A small gear motor swings a robot's arm through one pair of gears; this is the driving one. Its mate is plastic, module 1 with 48 teeth and a 20 degree pressure angle, and runs 36 mm away. Measured from the motor's mounting face, the mate's teeth lie between 11 and 19 mm. The motor's shaft is 6 mm in diameter with a flat 5.5 mm across, and ends at 21 mm. A slip clutch behind the mate limits the torque here to about 0.75 N m, in both directions. The gear must come off the shaft again for service, with a hand tool. Annual demand is 4,000.

A 36 mm distance and 48 teeth leave 24 teeth for this gear. The torque puts 0.75 / 0.012 = 62 N on a tooth. Over a 6.5 mm face that is about 62 / (6.5 × 0.34) = 28 MPa, little for steel, so I choose a free-cutting grade that turns and hobs well.

Length is what is scarce. An M3 set screw must bear on the motor's flat, and the shaft ends at 21 mm. If the teeth ran on to 19 mm, the screw would hang 1.2 mm over the shaft's end. I stop them at 17.5 mm and put the screw at 19.2 mm, so that its whole width meets the flat.

The screw sits in a hub 14 mm across and 6 mm long, with 4 mm of thread. That hub is smaller than the teeth's 21.5 mm root circle, so the hob runs out freely over it. The bore is 6.03 mm, for a close sliding fit that comes off by hand.

The model, in build123d:

```python
"""Pinion."""

import math
from build123d import *

Y = Vector(0, 1, 0)
Z = Vector(0, 0, 1)
SIDES = (1, -1)  # left, right
THICK_SHEET = 2
SLIDE = 0.03
LEAD_IN = 0.5
MODULE = 1
BACKLASH = 0.2
PINION_TEETH = 24
GEAR_Z = 11
PINION_TOP = 17.5
PINION_HUB = (14, 6)
PINION_SCREW_Z = PINION_TOP + 1.7
MOTOR_SHAFT = 6


def sin(degrees):
    return math.sin(math.radians(degrees))


def cos(degrees):
    return math.cos(math.radians(degrees))


def spots(way, points):
    """Places at some points, with their z along a way."""
    return [Plane(Vector(p), z_dir=way).location for p in points]


def polar(r, angles, x=0, y=0):
    return [(x + r * cos(angle), y + r * sin(angle)) for angle in angles]


def cut_holes(points, way, d, depth=THICK_SHEET + 0.5):
    with Locations(*spots(way, points)):
        Hole(d / 2, depth)


def turned(*steps, bore=0):
    """A shaft of steps (diameter, from z, to z), with a lead-in at both ends."""
    with BuildPart() as shaft:
        with BuildSketch(Plane.XZ) as section:
            Polygon((bore / 2, steps[0][1]), *[(d / 2, z) for d, *ends in steps for z in ends], (bore / 2, steps[-1][2]), align=None)
            chamfer([v for k in (0, -1) for v in section.vertices().group_by(Axis.Y)[k] if v.X > 0.1], LEAD_IN)
        revolve(axis=Axis.Z)
    return shaft.part


def gear_outline(teeth):
    """Involute teeth of 20 degrees, the first on +x."""
    pitch = MODULE * teeth / 2
    base, root, tip = pitch * cos(20), pitch - 1.25 * MODULE, pitch + MODULE

    def flank(r, way, tooth):
        roll = [math.tan(a) - a for a in (math.radians(20), math.acos(min(base / r, 1)))]
        half = math.degrees((math.pi * MODULE - BACKLASH) / (4 * pitch) + roll[0] - roll[1])
        return polar(r, [360 * tooth / teeth + way * half])[0]

    edges, low = [], max(base, root)
    for k in range(teeth):
        for way in SIDES:
            edges.append(Edge.make_three_point_arc(*[flank(r, way, k) for r in (low, pitch, tip)]))
            if low > root:
                edges.append(Edge.make_line(flank(root, way, k), flank(low, way, k)))
        edges += [Edge.make_line(flank(tip, -1, k), flank(tip, 1, k)), Edge.make_line(flank(root, 1, k), flank(root, -1, k + 1))]
    return Face(Wire(edges))


PINION_D = MODULE * (PINION_TEETH + 2)


def pinion(hub_d, hub_l):
    """A set screw in its hub bears on the motor's flat."""
    with BuildPart() as gear:
        add(turned((PINION_D, GEAR_Z, PINION_TOP), (hub_d, PINION_TOP, PINION_TOP + hub_l), bore=MOTOR_SHAFT + SLIDE))
        extrude(gear_outline(PINION_TEETH), amount=PINION_TOP + hub_l, dir=Z, mode=Mode.INTERSECT)
        cut_holes([(0, hub_d / 2, PINION_SCREW_Z)], Y, 3, hub_d / 2)  # tapped
    return gear.part


result = pinion(*PINION_HUB)
```
